A flat lead, 2.5 × 0.12 mm, enters a robot fingertip through a metal wall, and this small part must keep out dust and splashes there and stop the lead from being tugged loose. The wall has a round seat, 4 mm across and 1.6 mm deep, with a shoulder where it narrows to 3 mm; the lead runs through its centre. The lead's plug, 0.3 mm thick, ends level with that shoulder. Both plugs are already on the lead when this part goes on, and a moving link passes close outside, so nothing may stand out of the seat. It has to come out again when a lead is changed. 600 a year.

A closed ring would have to be stretched over a plug and dragged across its contacts, so the part opens from the side. I make it a silicone disc, 4.3 mm across and 1.2 mm thick, with a slit 0.2 mm wide that runs from one edge to 1.25 mm past the centre. The lead slides in edgeways and ends up centred.

The 4 mm seat squeezes the disc by 0.3 mm, more than the slit's width, so the slit shuts on the 0.12 mm lead and the rim seals against the wall. Pressed to the shoulder, the disc stands right behind the plug, which it backs against a pull. Silicone keeps its volume: the disc's face of 13.8 mm² is squeezed into the 12.3 mm² that the seat leaves beside the lead, so its 1.2 mm grow to 1.35 mm and stay 0.25 mm below the seat's mouth. A disc of 1.5 mm would seem to fit the 1.6 mm deep seat, but it grows to 1.7 mm and can stand out by 0.1 mm where the link passes.

Outline and slit are one laser-cut contour in sheet, so there is no mould to pay for. Friction alone holds it, and it can be picked out with the lead.

CAD program (OpenSCAD, mm):

```openscad
// Cable sleeve. Slit from one side, it is slipped onto the lead. Its seat squeezes the slit shut, and it backs the plug against a pull.

$fn = 96;
eps = 0.01;

lead_width = 2.5;
sleeve_d = 4.3;
sleeve_length = 1.2;  // squeezed in its seat, it grows to 1.35 long
sleeve_slit = 0.2;

module sleeve() {
    difference() {
        cylinder(d = sleeve_d, h = sleeve_length);
        translate([-sleeve_slit / 2, -lead_width / 2, -eps])
            cube([sleeve_slit, sleeve_d, sleeve_length + 2 * eps]);
    }
}

sleeve();
```
